- The turning body of a 25 kg robot arm. It joins the vertical axis J1 to the shoulder axis J2 and carries both motors.
- Datum: J1 axis and base underside; x forward, y left, z up.
- J1 reducer: from below at z = 225, spigot 216, eleven M8 on 238. Above it sit a 100 mm bearing (z = 271 to 281) and an 85 mm seal (z = 283 to 291).
- J1 motor: upright at x −108, y 76, z 290; spigot 110, four M8 on 145. Its 66 mm pinion drives a 206 mm gear on the J1 axis (z = 248 to 264). Both turn in grease inside this part, and the pinion's screw reaches down to z = 233.
- J2 axis: crosswise at x 75, z 425. Its reducer seats at y = −78, spigot 150, sixteen M12 on 124. The motor's adapter seats at y = −48, spigot 80, four M6 on 156.
- Peak torque: J1 2,450 N m, J2 4,000 N m. The whole arm, 250 kg, is lifted by this part on three slings, with the shoulder cover off and the arm folded so that its centre of mass lies between them.
- End stops: a buffer with a 25 mm pin under the turret, 162 mm ahead of J1; the lower arm's buffer, 178 mm from J2, must meet a stop just beyond 100° back and 160° forward.
- Also carried: a plastic shoulder cover, on two M5 in the front at x = 197; and at z = 284, on two M6 each, the cover's stay (x 63, y 140), a cable bracket (x −128, y −48) and a cable clamp (x 5, y 128).
- Coolant splash; 3,000 a year.

Two bearing seats at right angles must stay true under 4,000 N m, and the shape is a disc with an upright wall. That suits one sand casting in ductile iron, milled on its seats. It is moulded upright, with 1.5° of draft on the pads of its deck. Cores form the upright, its shroud and the J2 stop, which have no draft and are undercut.

Behind the J2 reducer the upright's wall is 21 mm thick, within a deeper rim, and it grows to 30 mm between the reducer's seat and the adapter's. A 12 mm shroud wraps round the front of the motor and stiffens the wall's edge. The sixteen M12 screws must carry the peak by friction: 4,000 / 0.062 / 0.15 / 16 = 27 kN each, which M12 of class 12.9 gives.

The J1 buffer's pin stands in a socket 20 mm deep, so the push of 2,450 / 0.162 = 15 kN at the drive's peak goes into the casting and not the screw. The J2 stop is cast on. Three threaded bosses take eyebolts for lifting the arm, and tooling holes drilled first locate the casting in each milling set-up.

The model, in FreeCAD:

```python
"""Turret."""

import math

import FreeCAD as App
import Part
from FreeCAD import Vector

WAYS = {"+X": (1, 0, 0), "-X": (-1, 0, 0), "+Y": (0, 1, 0), "-Y": (0, -1, 0), "+Z": (0, 0, 1), "-Z": (0, 0, -1)}


def seat(way, x=0, y=0, z=0, turn=0):
    """A face that looks that way."""
    normal = Vector(*WAYS[way])
    across = Vector(0, 1, 0) if "X" in way else Vector(1, 0, 0)
    across = App.Rotation(normal, turn).multVec(across)
    return App.Placement(Vector(x, y, z), App.Rotation(across, normal.cross(across), normal, "ZXY"))


def moved(plane, x=0, y=0, z=0):
    """The plane, moved along its own axes."""
    return plane * App.Placement(Vector(x, y, z), App.Rotation())


def back(plane):
    """The same plane, seen from its far side."""
    return plane * App.Placement(Vector(), App.Rotation(Vector(1, 0, 0), 180))


def polar(radius, angle):
    return radius * math.cos(math.radians(angle)), radius * math.sin(math.radians(angle))


def circle(diameter, count, start=0):
    return tuple(polar(diameter / 2, start + 360 * k / count) for k in range(count))


def pair(pitch, x=0, y=0):
    return (x - pitch / 2, y), (x + pitch / 2, y)


# Bolts are (size, length, grip, spots); grip: from the joint face to under the head
SHOULDER_X = 75
SHOULDER_Z = 425
PITCH = {3: 0.5, 4: 0.7, 5: 0.8, 6: 1, 8: 1.25, 10: 1.5, 12: 1.75, 16: 2}
TAP_DRILL = {3: 2.5, 4: 3.3, 5: 4.2, 6: 5, 8: 6.8, 10: 8.5, 12: 10.2, 16: 14}
CLEARANCE = {3: 3.4, 4: 4.5, 5: 5.5, 6: 6.6, 8: 9, 10: 11, 12: 13.5, 16: 18}
COUNTERBORE = {3: 6.5, 4: 8, 5: 10, 6: 11, 8: 14.5, 10: 19, 12: 20, 16: 32}  # M10 and M16 take a washer
LEAD_IN = 0.5
DRILL_POINT = 140
JIG_POINT = 118
DRAFT = 1.5  # on the faces of a sand casting that its pattern forms
EDGE_BREAK = 0.4  # on the cut edges of large pieces that a hand meets; small pieces are tumbled
BEARING_FIT = 0.01
RING_LEAD_IN, RING_LEAD_ANGLE = 1.5, 30  # at the mouth of a bore that an O-ring enters
RING_FLARE = RING_LEAD_IN * math.tan(math.radians(RING_LEAD_ANGLE))
SHEET = 3
PLATE = 4
PLUG, EYEBOLT_SHANK = (8, 8, 0, ((0, 0),)), (12, 20.5, 0, ((0, 0),))
PORT_DEPTH = 12
ZERO_MARK = (3, 1.5)  # two of these dimples, one on each link, line up at the zero of each axis
J1_MOTOR_BOLTS = (8, 25, 14, circle(145, 4, 45))
CENTRE_BEARING_OUTSIDE = 100
SMALL_BUFFER_OUTSIDE = 36
SMALL_SOCKET = (25, 20)
CLAMP_WALL = 4
SMALL_CLAMP_BOLTS = (6, 12, CLAMP_WALL, pair(40))
J1_STOP_RADIUS = 162
J1_MOTOR_ANGLE = 145
J1_CASE_BOLTS = (8, 45, 30, circle(238, 12, -J1_MOTOR_ANGLE)[1:])
GEAR_MODULE, CENTRE_TEETH, J1_PINION_TEETH = 2, 101, 31  # the gear on the J1 axis and the J1 motor's pinion: their centre distance places the motor
J1_CENTRES = GEAR_MODULE * (CENTRE_TEETH + J1_PINION_TEETH) / 2
TURRET_UNDER, TURRET_PAD = seat("-Z", z=225), 264
CENTRE_BEARING_ROOM = 0.5  # above its outer ring, as the reducer sets the centre gear's height
TURRET_BORE = [(216, 8), (212, 45), (CENTRE_BEARING_OUTSIDE - BEARING_FIT, 56 + CENTRE_BEARING_ROOM), (93, 58), (85, 66), (72, 70)]
TURRET_DISC = [(0, 229), (181.5, 229), (180.5, 258), (140, 280), (0, 280)]
TURRET_PARTING = 241
TURRET_BOWL = [(0, 236), (178.5, 236), (236, 420), (236, 560), (0, 560)]
TURRET_TOP, TURRET_BOSS = seat("+Z", z=295), 108
J1_MOTOR_SEAT, J1_MOTOR_PAD = seat("+Z", *polar(J1_CENTRES, J1_MOTOR_ANGLE), 290, J1_MOTOR_ANGLE), 136
J1_MOTOR_BORE = [(110, 7), (72, 58)]
UPRIGHT_RADIUS, UPRIGHT_OUT, UPRIGHT_IN, UPRIGHT_HEEL = 122, -120, -55, -80
SHROUD_WALL, SHROUD_REAR, SHROUD_EDGE = 12, 70, [(-50, 560), (72, 325), (72, 230)]
TURRET_FLAT, STOP_FACE = -136, -160
J2_STOP = [(-108, 366), (-48, 366), (-8, 288), (98, 288), (98, 229), (-56, 229), (-52, 292), (-108, 345)]
J2_RECESS, J2_RECESS_FLOOR, J2_RELIEF = 210, -76, (84, 6)
J2_WALL, J2_WALL_PAD, J2_WALL_BORE = seat("-Y", SHOULDER_X, -82, SHOULDER_Z), 166, [(150, 4)]
J2_REDUCER_SEAT = moved(J2_WALL, z=-4)
J2_CARRIER_BOLTS = (12, 40, 17, circle(124, 16, 11.25))
J2_PAD, J2_PAD_BORE = seat("+Y", SHOULDER_X, -48, SHOULDER_Z), [(80, 14), (46, 30)]
ADAPTER_OUTSIDE = 176
ADAPTER_BOLTS = (6, 25, 13, circle(156, 4))
TURRET_PLUG_SEATS = [seat("+Z", 40, 80, 277.5), seat("+Z", -62, -38, 277.5)]  # grease vent and inlet
FIXTURE_HOLE, DISC_FIXTURE_SPOTS, WALL_FIXTURE_SPOTS = 8, ((-135, -85), (-52, 154), (70, 140), (125, 105)), circle(194, 8, 22.5)
EYEBOLT_SEATS = [seat("+Z", SHOULDER_X + 10, -90, 550), seat("+Z", -202, 86, 284, J1_MOTOR_ANGLE + 90), seat("+Z", -24, 162, 276)]
EYEBOLT_BOSS, EYEBOLT_PAD = 24, 36
BLANK_SEATS, BLANK_BOLTS = [seat("+Z", -165, 3, 272, 90), seat("-Y", 40, STOP_FACE, 276)], (6, 8, 0, pair(38) + ((0, 0),))  # screws that close the holes for fittings
STOP_NOTCH, STOP_NOTCH_SEAT = (58, 28, 3), seat("-Y", 12, STOP_FACE, TURRET_DISC[0][1])
TURRET_MARKS = [seat("-X", -TURRET_DISC[1][0], 0, 238), seat("+X", SHOULDER_X + UPRIGHT_RADIUS, -108, SHOULDER_Z)]
J1_BUFFER_SEAT, J1_BUFFER_BOLT = seat("-Z", J1_STOP_RADIUS, 0, 225), (10, 50, 34, ((0, 0),))
J1_SOCKET_FLOOR = moved(J1_BUFFER_SEAT, z=-SMALL_SOCKET[1])
BRACKET_SEAT, BRACKET_BOLTS = seat("+Z", -128, -48, 284, 110), (6, 12, SHEET, pair(44))
DECK_CLAMP_SEAT = seat("+Z", 5, 128, 284, 90)
PLUG_ROOM, PLUG_ROOM_SEAT = (76, 30, 14), seat("+Z", SHOULDER_X + 23, 102, 272)  # under the J2 motor's power plug, and open to the rim
COVER_FRONT = 200
COVER_SIDES = (-118, 246)
COVER_WALL = 3
COVER_SEAT = seat("+X", COVER_FRONT - COVER_WALL)
BUSH_FLANGE = 1
COVER_BOLTS = (5, 12, COVER_WALL + BUSH_FLANGE, ((-2, 415), (24, 366)))
COVER_DRAFT, COVER_BRACKET = 1.5, (68, 102, 65)  # the stay of its far side; the J2 motor's socket passes over it on its way in
COVER_BRACKET_SEAT = moved(seat("+Z", COVER_SEAT.Base.x, COVER_SIDES[1] - COVER_WALL, 284, -COVER_DRAFT), -131, -COVER_BRACKET[1] - PLATE)


def outline(points, height=0):
    """A closed wire through (u, v) or (u, v, corner radius), at that height."""
    corners = []
    for before, here, after in zip(points[-1:] + points[:-1], points, points[1:] + points[:1]):
        corner = Vector(here[0], here[1], height)
        radius = here[2] if len(here) > 2 else 0
        if not radius:
            corners.append((corner, None, corner))
            continue
        come = (Vector(before[0], before[1], height) - corner).normalize()
        go = (Vector(after[0], after[1], height) - corner).normalize()
        half = come.getAngle(go) / 2
        reach = radius / math.tan(half)
        middle = corner + (come + go).normalize() * (radius / math.sin(half) - radius)
        corners.append((corner + come * reach, middle, corner + go * reach))
    edges = []
    for (start, middle, end), following in zip(corners, corners[1:] + corners[:1]):
        if middle:
            edges.append(Part.Arc(start, middle, end).toShape())
        edges.append(Part.LineSegment(end, following[0]).toShape())
    return Part.Wire(edges)


def revolved(plane, points):
    """Revolves an outline of (radius, height) about the plane's normal."""
    half = Part.Face(outline(points))
    solid = half.revolve(Vector(0, 0, 0), Vector(0, 1, 0), 360)
    if solid.Volume < 0:
        solid = half.revolve(Vector(0, 0, 0), Vector(0, -1, 0), 360)
    solid.Placement = plane * App.Placement(Vector(), App.Rotation(Vector(1, 0, 0), 90))
    return solid


def rod(plane, diameter, start, end, spots=((0, 0),)):
    normal = plane.Rotation.multVec(Vector(0, 0, 1))
    return [Part.makeCylinder(diameter / 2, end - start, plane.multVec(Vector(x, y, start)), normal) for x, y in spots]


def rectangle(width, height, corner, x=0, y=0):
    return [(x + i * width / 2, y + j * height / 2, corner) for i, j in ((-1, -1), (1, -1), (1, 1), (-1, 1))]


def block(plane, width, height, corner, end, taper, spot=(0, 0)):
    """A rounded block from the plane to that height, which narrows by its taper."""
    grow = -abs(end) * math.tan(math.radians(taper))
    near = outline(rectangle(width, height, corner, *spot))
    far = outline(rectangle(width + 2 * grow, height + 2 * grow, corner + grow, *spot), end)
    solid = Part.makeLoft([near, far], True, True)
    solid.Placement = plane
    return solid


def boss(plane, width, height, corner, depth, spot=(0, 0)):
    """A cast pad under that face, which widens by its draft."""
    return block(plane, width, height, corner, -depth, -DRAFT, spot)


def round_boss(plane, diameter, depth):
    return revolved(plane, [(0, 0), (diameter / 2, 0), (diameter / 2 + depth * math.tan(math.radians(DRAFT)), -depth), (0, -depth)])


def slab(plane, points, start, end):
    """Extrudes an outline of (u, v) or (u, v, corner radius)."""
    solid = Part.Face(outline(points, start)).extrude(Vector(0, 0, end - start))
    solid.Placement = plane
    return solid


def bore_lead_ins(steps):
    """(diameter, depth) of each mouth of a stepped bore that has room for a lead-in."""
    return [(steps[0][0], 0)] + [(d, depth) for (wider, depth), (d, _) in zip(steps, steps[1:]) if wider - d >= 10]


def bored(plane, steps, ring=False):
    """A stepped bore of (diameter, depth); its mouth flares if an O-ring enters it."""
    line, top = [(0, 0)], 0
    for d, depth in steps:
        flare, length = (RING_FLARE, RING_LEAD_IN) if ring and not top else (LEAD_IN, LEAD_IN)
        line += [(d / 2 + flare, -top), (d / 2, -top - length)] if (d, top) in bore_lead_ins(steps) else [(d / 2, -top)]
        line.append((d / 2, -depth))
        top = depth
    return [revolved(plane, line + [(0, -top)])]


def point_length(diameter, angle=DRILL_POINT):
    return diameter / 2 / math.tan(math.radians(angle / 2))


def sunk(plane, spots, line):
    return [revolved(moved(plane, x, y), line) for x, y in spots]


def drilled(plane, spots, diameter, depth, angle=DRILL_POINT):
    return sunk(plane, spots, [(0, 0), (diameter / 2, 0), (diameter / 2, -depth), (0, -depth - point_length(diameter, angle))])


def rim(piece, plane):
    """The outline of the largest face that lies in the plane."""
    to_local = plane.inverse()
    faces = [f for f in piece.Faces if isinstance(f.Surface, Part.Plane)
             and all(abs(to_local.multVec(v.Point).z) < 0.001 for v in f.Vertexes)]
    return max(faces, key=lambda f: f.Area).OuterWire.Edges


def thread_depths(bolts):
    """How deep a blind hole is tapped and drilled."""
    size, length, grip, _ = bolts
    thread = math.ceil(length - grip + 1.5 * PITCH[size])
    return thread, thread + 2 * PITCH[size]


def tapped(plane, bolts, through=0):
    size, _, _, spots = bolts
    if through:
        return rod(plane, size, -through, 0, spots)
    (thread, depth), r, core = thread_depths(bolts), size / 2, TAP_DRILL[size] / 2
    return sunk(plane, spots, [(0, 0), (r, 0), (r, -thread), (core, -thread), (core, -depth), (0, -depth - point_length(2 * core))])


def cleared(plane, bolts, thickness):
    """Clearance holes from the joint face up, counterbored where the piece is thicker than the grip."""
    size, _, grip, spots = bolts
    return [rod(plane, CLEARANCE[size], 0, grip, spots), rod(plane, COUNTERBORE[size], grip, thickness, spots)]


def recess_depth(plug):
    """The recess over a plug is drilled until its point meets the thread's mouth."""
    return round(PORT_DEPTH + 0.1 - point_length(COUNTERBORE[plug[0]] - plug[0], JIG_POINT), 1)


def plugged(plane, depth, plug=PLUG):
    """A recessed grease port."""
    size, _, _, spots = plug
    return [
        drilled(moved(plane, z=PORT_DEPTH), spots, COUNTERBORE[size], recess_depth(plug), JIG_POINT),
        drilled(plane, spots, TAP_DRILL[size], depth, JIG_POINT),
        tapped(plane, plug),
    ]


def marked(*planes):
    return [drilled(moved(plane, z=1), [(0, 0)], ZERO_MARK[0], ZERO_MARK[1] + 1, JIG_POINT) for plane in planes]


SIDE, FRONT = seat("-Y"), seat("+X")  # outlines in (x, z), extruded toward -y; in (y, z), extruded toward +x


def arch(radius, heel, foot, y, depth):
    """The upright's outline round J2, down to that height, extruded from y toward +y."""
    rear = polar(radius, 170)
    start = Vector(SHOULDER_X + radius, y, SHOULDER_Z)
    end = Vector(SHOULDER_X + rear[0], y, SHOULDER_Z + rear[1])
    crown = Part.Arc(start, Vector(SHOULDER_X, y, SHOULDER_Z + radius), end).toShape()
    legs = Part.makePolygon([end, Vector(heel, y, foot), Vector(SHOULDER_X + radius, y, foot), start])
    return Part.Face(Part.Wire([crown] + legs.Edges)).extrude(Vector(0, depth, 0))


def fused(piece, others):
    for other in others:
        piece = piece.fuse(other).removeSplitter()
    return piece


def turret_casting():
    deck = TURRET_DISC[-1][1]
    upright = arch(UPRIGHT_RADIUS, UPRIGHT_HEEL, 220, UPRIGHT_OUT, -2 * UPRIGHT_OUT)
    upright = upright.makeFillet(8, [e for e in upright.Edges if e.CenterOfMass.y < UPRIGHT_OUT + 0.01 and e.CenterOfMass.z > 221])
    upright = upright.common(revolved(seat("+Z", turn=180), TURRET_BOWL))
    upright = upright.cut(slab(FRONT, SHROUD_EDGE + [(200, 230), (200, 560)], -250, 250))
    room = arch(UPRIGHT_RADIUS - SHROUD_WALL, UPRIGHT_HEEL, deck, UPRIGHT_IN, 300)
    room = room.common(revolved(seat("+Z", turn=180), [(max(r - SHROUD_WALL, 0), z) for r, z in TURRET_BOWL]))
    upright = upright.cut(room)
    upright = upright.cut(Part.makeBox(SHROUD_REAR + 200, 200 - UPRIGHT_IN, 400, Vector(-200, UPRIGHT_IN, 200)))

    disc = revolved(seat("+Z", turn=-90), [(r, z, 12 if r else 0) for r, z in TURRET_DISC])
    disc = disc.cut(Part.makeBox(400, 100, 100, Vector(-200, TURRET_FLAT - 100, 200)))
    disc = disc.cut(block(PLUG_ROOM_SEAT, *PLUG_ROOM, 10, -DRAFT))

    stop = slab(SIDE, [(*p, 8) for p in J2_STOP], 100, -STOP_FACE)
    stop = stop.makeFillet(6, [e for e in stop.Edges if e.CenterOfMass.y < STOP_FACE + 0.01])

    waist = moved(J1_MOTOR_SEAT, z=TURRET_PARTING - J1_MOTOR_SEAT.Base.z)
    casting = fused(upright, [disc, stop])
    casting = fused(casting, [
        block(waist, J1_MOTOR_PAD, J1_MOTOR_PAD, 20, z - TURRET_PARTING, DRAFT)
        for z in (J1_MOTOR_SEAT.Base.z, TURRET_DISC[0][1] - 2)
    ])
    casting = fused(casting, [
        round_boss(TURRET_UNDER, TURRET_PAD, 10),
        round_boss(J1_BUFFER_SEAT, SMALL_BUFFER_OUTSIDE + 4, 24),
        round_boss(TURRET_TOP, TURRET_BOSS, 20),
    ])
    casting = fused(casting, rod(J2_PAD, ADAPTER_OUTSIDE, -12, 0))
    casting = casting.cut(rod(J2_WALL, J2_RECESS, J2_WALL.Base.y - J2_RECESS_FLOOR, 45)[0])
    casting = fused(casting, rod(J2_WALL, J2_WALL_PAD, -10, 0))
    casting = casting.cut(rod(J2_WALL, J2_RELIEF[0], -J2_RELIEF[1], 0)[0])
    casting = fused(casting, [
        boss(EYEBOLT_SEATS[0], 72, 34, 12, 20, (-10, 0)),
        boss(EYEBOLT_SEATS[1], EYEBOLT_PAD, 50, 16, EYEBOLT_SEATS[1].Base.z - TURRET_PARTING, (0, 7)),
        round_boss(EYEBOLT_SEATS[2], EYEBOLT_PAD - 4, EYEBOLT_SEATS[2].Base.z - TURRET_PARTING),
        boss(BLANK_SEATS[0], 56, 16, 6, 20),
    ])
    casting = casting.cut(slab(STOP_NOTCH_SEAT, rectangle(*STOP_NOTCH), -12, 0))
    casting = fused(casting, [boss(face, 68, 24, 8, face.Base.z - TURRET_PARTING) for face in (BRACKET_SEAT, COVER_BRACKET_SEAT)])
    casting = fused(casting, [boss(DECK_CLAMP_SEAT, 58, 22, 8, 20)])
    return casting.Solids[0]


turret = turret_casting()
for face in (TURRET_UNDER, J1_MOTOR_SEAT, J2_PAD):
    turret = turret.makeChamfer(EDGE_BREAK, rim(turret, face))

holes = [
    bored(TURRET_UNDER, TURRET_BORE, ring=True),
    bored(J1_MOTOR_SEAT, J1_MOTOR_BORE, ring=True),
    bored(J2_WALL, J2_WALL_BORE),
    bored(J2_PAD, J2_PAD_BORE, ring=True),
    bored(J1_BUFFER_SEAT, [SMALL_SOCKET]),
    tapped(TURRET_UNDER, J1_CASE_BOLTS),
    tapped(J1_SOCKET_FLOOR, J1_BUFFER_BOLT),
    tapped(J1_MOTOR_SEAT, J1_MOTOR_BOLTS),
    tapped(J2_PAD, ADAPTER_BOLTS),
    tapped(BRACKET_SEAT, BRACKET_BOLTS),
    tapped(DECK_CLAMP_SEAT, SMALL_CLAMP_BOLTS),
    tapped(COVER_BRACKET_SEAT, BRACKET_BOLTS),
]
for face in TURRET_PLUG_SEATS:
    holes += plugged(face, PORT_DEPTH)
holes.append(tapped(EYEBOLT_SEATS[0], EYEBOLT_SHANK, EYEBOLT_BOSS))
for face in EYEBOLT_SEATS[1:]:
    holes.append(tapped(face, EYEBOLT_SHANK))
for face in BLANK_SEATS:
    holes.append(tapped(face, BLANK_BOLTS))
holes += marked(*TURRET_MARKS)
holes.append(tapped(COVER_SEAT, COVER_BOLTS, SHROUD_WALL))
holes += cleared(back(J2_REDUCER_SEAT), J2_CARRIER_BOLTS, J2_PAD_BORE[-1][1])
holes.append(rod(TURRET_UNDER, FIXTURE_HOLE, -60, 0, [(x, -y) for x, y in DISC_FIXTURE_SPOTS]))
holes.append(rod(J2_PAD, FIXTURE_HOLE, -30, 0, WALL_FIXTURE_SPOTS))
for tools in holes:
    turret = turret.cut(tools)

result = turret.removeSplitter()
Part.show(result)
```
